In a small truck's differential, this gear passes the torque from four planet gears out to one wheel's drive cup. Need: 40,000 a year.

Datum: the differential's centre, with z outward along the axle.
- Planets: 8 teeth, module 0.8, 20°, profile shift +0.2, on pins at right angles to z. Their teeth lie 3.1 to 5.3 mm from the datum. Ratio: 12 to 8.
- The case's inner face is at z = 5.3. Its hub has a 5.2 mm bore that ends at z = 12.1.
- The drive cup sits from z = 12.35. Its socket is 5.1 mm round and 3.9 mm across flats, and ends at z = 15.
- An M1.6 × 6 screw, with its head at z = 17.7, holds the cup on.
- Torque: 0.163 N m. It turns in the case only when the wheels run at different speeds.
- Greased and closed in.

Gear, stem and drive flats are one piece, so no joint between them can work loose. Die-cast zinc gives all three straight from the mould, and at 40,000 a year that beats cutting small bevel teeth. Only the hole for the cup's screw is machined.

There are 12 teeth with a shift of −0.2 to match the planets. At a mean radius of about 4 mm the torque makes 0.163 / 0.004 = 41 N, or 10 N at each of four planets. A disc of 10 mm diameter, 1 mm thick, backs the teeth and runs 0.1 mm off the case.

The stem is 5 mm thick, with 0.1 mm a side in the hub. From z = 12.3 to 15 it has flats 3.8 mm across, tapered half a degree so that they leave the mould. Taken as a 3.8 mm round, that section sees 16 × 163 / (π × 3.8³) = 15 MPa.

The thread is 4.2 mm deep, and the screw fills 3.3 mm of it. The drilling goes 1 mm deeper.

The part in CadQuery (millimetres):

```python
"""Side gear."""

import math
import cadquery as cq


def polar(length, angle):
    return length * math.cos(math.radians(angle)), length * math.sin(math.radians(angle))


DIFF_MODULE, SIDE_TEETH, PLANET_TEETH, PLANET_SHIFT = 0.8, 12, 8, 0.2
DIFF_ROOM = 5.3
STEM_D, STEM_FLATS, STEM_END, STEM_THREAD = 5, 3.8, 15, 4.2
CUP_FROM = 12.3
CUP_SCREW = (1.6, 0.35, 1.25)  # thread, pitch, tap drill


def level(z):
    return cq.Workplane("XY", origin=(0, 0, z))


def flatted(d, across, plane):
    """A round with two flats."""
    r, y = d / 2, across / 2
    x = math.sqrt(r**2 - y**2)
    return (
        plane.moveTo(-x, -y)
        .lineTo(x, -y)
        .threePointArc((r, 0), (x, y))
        .lineTo(-x, y)
        .threePointArc((-r, 0), (-x, -y))
        .close()
    )


def bevel_cone(module, teeth, mate, shift, near, far, backlash=0.16, addendum=0.85):
    """Spherical-involute bevel teeth about z between two planes; the apex is the origin, a tooth lies on +x."""
    pitch, pressure = math.atan2(teeth, mate), math.radians(20)
    reach = module * math.hypot(teeth, mate) / 2
    base = math.asin(math.sin(pitch) * math.cos(pressure))
    tip = pitch + math.atan((addendum + shift) * module / reach)
    root = pitch - math.atan((addendum + 0.25 - shift) * module / reach)

    def involute(cone):
        return math.acos(min(1, math.cos(cone) / math.cos(base))) / math.sin(base) - math.acos(min(1, math.tan(base) / math.tan(cone)))

    def corner(z, cone, tooth, side):
        half = (math.pi / 2 + 2 * shift * math.tan(pressure) - backlash) / teeth + involute(pitch) - involute(cone)
        return cq.Vector(*polar(z * math.tan(cone), 360 * tooth / teeth + side * math.degrees(half)), z)

    def section(z):
        edges, middle = [], (max(root, base) + tip) / 2
        for k in range(teeth):
            edges += [cq.Edge.makeThreePointArc(*(corner(z, c, k, -1) for c in (root, middle, tip))),
                      cq.Edge.makeLine(corner(z, tip, k, -1), corner(z, tip, k, 1)),
                      cq.Edge.makeThreePointArc(*(corner(z, c, k, 1) for c in (tip, middle, root))),
                      cq.Edge.makeLine(corner(z, root, k, 1), corner(z, root, k + 1, -1))]
        return cq.Wire.assembleEdges(edges)

    return cq.Solid.makeLoft([section(near), section(far)], True)


back, toe = DIFF_ROOM - 0.1, 2.1

blank = (
    cq.Workplane("XZ")
    .polyline([(0, toe - 1), (4.9, toe - 1), (5, back), (0, back)])
    .close()
    .revolve(360, (0, 0, 0), (0, 1, 0))
)

gear = (
    cq.Workplane(obj=bevel_cone(DIFF_MODULE, SIDE_TEETH, PLANET_TEETH, -PLANET_SHIFT, toe, back))
    .intersect(blank)
    .union(level(back - 1).circle(5).extrude(1))
    .union(level(back).circle(STEM_D / 2).extrude(CUP_FROM - back))
    .union(flatted(STEM_D, STEM_FLATS, level(CUP_FROM)).extrude(STEM_END - CUP_FROM, taper=0.5))
)

gear = (
    gear.faces(">Z").workplane(origin=(0, 0, STEM_END))
    .hole(CUP_SCREW[0], STEM_THREAD)
    .faces(">Z").workplane(origin=(0, 0, STEM_END))
    .hole(CUP_SCREW[2], STEM_THREAD + 1)
)

result = gear
```
